Bottom of a welded steel cabinet on a delivery robot; it carries the lower tote. Datum: the cabinet's front face, in the middle.

- The cabinet is 654 mm long and 500 mm wide. Its 1.2 mm end walls are welded to this part. Their legs run along both sides, 37 mm back from the front and 20 mm forward from the rear; the front corners are rounded to 20 mm.
- It lies on a flat deck about 434 mm wide, with M5 threads at (12, ±66), (30, ±150), (588, ±66) and (620, ±118).
- Load: a 594 x 396 mm tote, 40 kg, put in from either side by hand.
- The tote must not slide out sideways in a turn, and lifting it over the edge should take less than 25 mm.
- 300 a year.

The deck carries most of the area, so this can be a plain sheet without stiffeners: 1.5 mm DC01, laser-cut, with four bends.

Only the sides need shape. They overhang the deck by about 33 mm and have to stop a sliding tote. Each is folded up 18 mm and then back in by 10 mm, which makes a lip, a stiff edge and a smooth one for the hands that load over it. Between the returns 480 mm remain for a 396 mm tote.

The lips run only between the end walls' legs, 597 mm, with reliefs at their ends so that the bends don't tear. The sheet itself runs on to both walls for welding, with its front corners rounded to fit inside the 20 mm ones.

Eight holes of 6.5 mm take the M5 screws. The extra millimetre allows for welding distortion.

The part in build123d (millimetres):

```python
"""Cabinet floor. It lies the other way up, so that its edges keep the goods in. The cabinet's front face is at x = -300."""

import math
from build123d import *

CLEAR = {3: 3.4, 4: 4.5, 5: 5.5, 6: 6.6, 8: 9, 12: 13}  # ISO 273 clearance holes
DECK_SCREW, FLOOR_SCREW = (320, 118), (288, 66)
FRONT_FLOOR_SCREW = (-270, 150)
CABINET_X = -300
CABINET_L = 654
CABINET_W = 500
CABINET_R = 20
SHEET_T = 1.2
FRONT_LEG = 37
REAR_LEG = 20
EDGE_H = 18
EDGE_RETURN = 10
FLOOR_T = 1.5


def pair(x, y):
    return [(x, -y), (x, y)]


def four(x, y):
    return pair(-x, y) + pair(x, y)


def tan(degrees):
    return math.tan(math.radians(degrees))


FLOOR_SCREWS = four(*FLOOR_SCREW) + pair(*DECK_SCREW) + pair(*FRONT_FLOOR_SCREW)


def band(points, radii, thickness):
    """The section of a bent sheet: points are the corners of one face, the sheet lies to their left; radii are inner ones."""
    points = [Vector(p) for p in points]
    ways = [(b - a).normalized() for a, b in zip(points, points[1:])]
    lefts = [Vector(0, 0, 1).cross(way) for way in ways]
    mitres = [lefts[0], *((a + b) / (1 + a.dot(b)) for a, b in zip(lefts, lefts[1:])), lefts[-1]]
    others = [p + m * thickness for p, m in zip(points, mitres)]
    with BuildSketch() as section:
        with BuildLine():
            for corners, side in ((points, 1), (others, -1)):
                start = corners[0]
                for corner, radius, before, after in zip(corners[1:], radii, ways, ways[1:]):
                    outside = side * before.cross(after).Z > 0
                    reach = (radius + thickness * outside) * tan(before.get_angle(after) / 2)
                    Line(start, corner - before * reach)
                    start = corner + after * reach
                    TangentArc(corner - before * reach, start, tangent=before)
                Line(start, corners[-1])
            Line(points[0], others[0])
            Line(points[-1], others[-1])
        make_face()
    return section.sketch


def circles(*groups):
    """Round holes, given as (diameter, places)."""
    with BuildSketch() as holes:
        for diameter, places in groups:
            with Locations(places):
                Circle(diameter / 2)
    return holes.sketch


def pierce(part, *groups, plane=Plane.XY, reach=2000):
    """The part with holes along the plane's normal, to both sides."""
    with BuildPart() as pierced:
        add(part)
        extrude(plane * circles(*groups), amount=reach, both=True, mode=Mode.SUBTRACT)
    return pierced.part


def level(thickness):
    """The top lies on z = 0, and both open edges are folded down and back in."""
    first, last = CABINET_X + FRONT_LEG, CABINET_X + CABINET_L - REAR_LEG
    y, relief = CABINET_W / 2, 3 * thickness
    with BuildPart() as shelf:
        with BuildSketch() as top:
            with Locations((CABINET_X + CABINET_L / 2, 0)):
                Rectangle(CABINET_L - 2 * SHEET_T, CABINET_W - 2 * SHEET_T)
            fillet(top.vertices().group_by(Axis.X)[0], CABINET_R - SHEET_T)
            fillet(top.vertices().group_by(Axis.X)[-1], SHEET_T)
            with Locations(pair((first + last) / 2, y)):  # bend reliefs
                Rectangle(last - first + 2 * thickness, 2 * relief, mode=Mode.SUBTRACT)
        extrude(amount=-thickness)
        edge = [(y - EDGE_RETURN, -EDGE_H), (y, -EDGE_H), (y, 0)]
        section = band(edge + [(-a, z) for a, z in edge[::-1]], [thickness] * 4, thickness)
        extrude(Plane.YZ.offset(first) * section, amount=last - first, dir=(1, 0, 0))
    return shelf.part


result = pierce(level(FLOOR_T), (CLEAR[5] + 1, FLOOR_SCREWS))
```
